- Job: the tube that joins the two end brackets of a stepper motor and holds its stator. It alone sets how far apart the brackets sit.
- Datum: front end, z = 0. Rear end at z = 36.
- Stator stack: 53.58 mm across, 23 mm long, rear face at z = 29.5. It enters from the front and must not be squeezed, since the rotor gap inside it is 0.1 mm.
- Front bracket: spigot 53.59 mm, 2.4 mm deep.
- Rear bracket: spigot up to 52.8 mm, 2.4 mm deep; its size follows this part.
- Four M3 screws pass inside, on a 49.6 mm circle.
- Outside: level with the brackets' 55.8 mm collars.
- Loads: the four screws clamp it endways, allow 1 kN each; 0.45 N m of motor torque.
- Indoors, up to 90 °C. 20,000 a year.

Concentric bores decide this part, so it is turned from steel tube, with both bores and the outside cut in one chucking. The front bore is 53.6 mm and runs through to z = 29.5. It centres both bracket and stack, which removes one fit from the error of the air gap.

The stack has 0.02 mm of play and is bonded. It stops against a 0.4 mm step, where the bore narrows to 52.8 mm. The step can't be much deeper: the screws reach out to 52.6 mm across, so only 0.1 mm a side is left.

A relief 1 mm wide and 0.15 deep in front of the step lets the stack's edge seat and takes spare adhesive. The wall there is 0.95 mm. The smallest section is the chamfered front face, 0.6 mm wide: its ring of 103 mm² carries 4 kN at 39 MPa, which is little for S235.

Chamfers of 0.3 mm lead the brackets in. Paint protects the outside.

The model, in CadQuery:

```python
"""Shell."""

import cadquery as cq

BODY_D = 55.8
SHELL_Z, SHELL_L, SHELL_CHAMFER = 7, 36, 0.2
MIDDLE_Z = SHELL_Z + SHELL_L / 2
SHELL_BORE, SHELL_REAR_BORE, BORE_CHAMFER = 53.6, 52.8, 0.3  # the step between the bores stops the stack
UNDERCUT_W, UNDERCUT_DEPTH = 1, 0.15  # relief in front of the step
SHEET_T = 0.5
STATOR_SHEETS = 46
STACK_L = STATOR_SHEETS * SHEET_T
STACK_END_Z = MIDDLE_Z + STACK_L / 2

out, front, rear, step = BODY_D / 2, SHELL_BORE / 2, SHELL_REAR_BORE / 2, STACK_END_Z - SHELL_Z
shell = (
    cq.Workplane("XZ")
    .polyline([
        (front + BORE_CHAMFER, 0),
        (out - SHELL_CHAMFER, 0),
        (out, SHELL_CHAMFER),
        (out, SHELL_L - SHELL_CHAMFER),
        (out - SHELL_CHAMFER, SHELL_L),
        (rear + BORE_CHAMFER, SHELL_L),
        (rear, SHELL_L - BORE_CHAMFER),
        (rear, step),
        (front + UNDERCUT_DEPTH, step),  # relief at the step, which also takes the spare adhesive
        (front + UNDERCUT_DEPTH, step - UNDERCUT_W),
        (front, step - UNDERCUT_W),
        (front, BORE_CHAMFER),
    ])
    .close()
    .revolve(360, (0, 0, 0), (0, 1, 0))
)

result = shell
```
